Corner member of a square candle lantern, joining its floor tray to its roof. Measure from the lantern's upright axis and the underside of the tray. Tray and roof are both 118.4 mm square outside. The tray's walls reach from 0 to 15 mm high, and the roof's skirt from 193 to 208 mm. The roof's corners are notched open and have to be covered. At the front, a door 94 mm wide is centred between two of these members and needs at least 1 mm of air beside it. One member also carries the door's hinges, on a flat face 50.3 to 58 mm from the axis. When the lantern is lifted, allow 30 N of pull on one member. It stands outdoors near a flame; 150,000 a year.

Strength is not the problem: an angle of 0.8 mm sheet with 11 mm legs has about 16.6 mm² of section, so 30 N gives under 2 MPa. What counts is keeping the frame square and leaving room for welds.

An equal angle laps round both trays from outside. On the roof, whose skirts stop 1.8 mm short of the corner, each leg still finds a flat lap 8.4 mm wide, enough for a spot weld. The leg ends 49 mm from the axis, which leaves 2 mm beside the door and carries the whole hinge face.

The length is 208 mm, from the tray's underside to the roof's top, so the sides of both corners are covered to their full height. The material is DC01, parted off and folded in a die with a 0.6 mm inside radius, and powder coated after welding.

The model, in FreeCAD:

```python
"""Post."""

import math

import FreeCAD as App
import Part
from FreeCAD import Vector

SHEET = 0.8
BEND_R = 0.6  # inside radius of the frame's folds
POST_LEG = 11
POST_LENGTH = 208


def fold_arc(centre, radius):
    """Quarter arc about (centre, centre), bulging towards the heel."""
    mid = centre - radius * math.sqrt(0.5)
    return Part.Arc(
        Vector(centre, centre - radius, 0),
        Vector(mid, mid, 0),
        Vector(centre - radius, centre, 0),
    ).toShape()


def angle(leg_x, leg_y, length):
    """Folded angle with its heel at the origin."""
    c = BEND_R + SHEET
    side_x = Part.makePolygon(
        [Vector(c, SHEET, 0), Vector(leg_x, SHEET, 0), Vector(leg_x, 0, 0), Vector(c, 0, 0)]
    )
    side_y = Part.makePolygon(
        [Vector(0, c, 0), Vector(0, leg_y, 0), Vector(SHEET, leg_y, 0), Vector(SHEET, c, 0)]
    )
    profile = Part.Wire(
        [fold_arc(c, BEND_R + SHEET)] + side_y.Edges + [fold_arc(c, BEND_R)] + side_x.Edges
    )
    return Part.Face(profile).extrude(Vector(0, 0, length))


result = angle(POST_LEG, POST_LEG, POST_LENGTH)
Part.show(result)
```
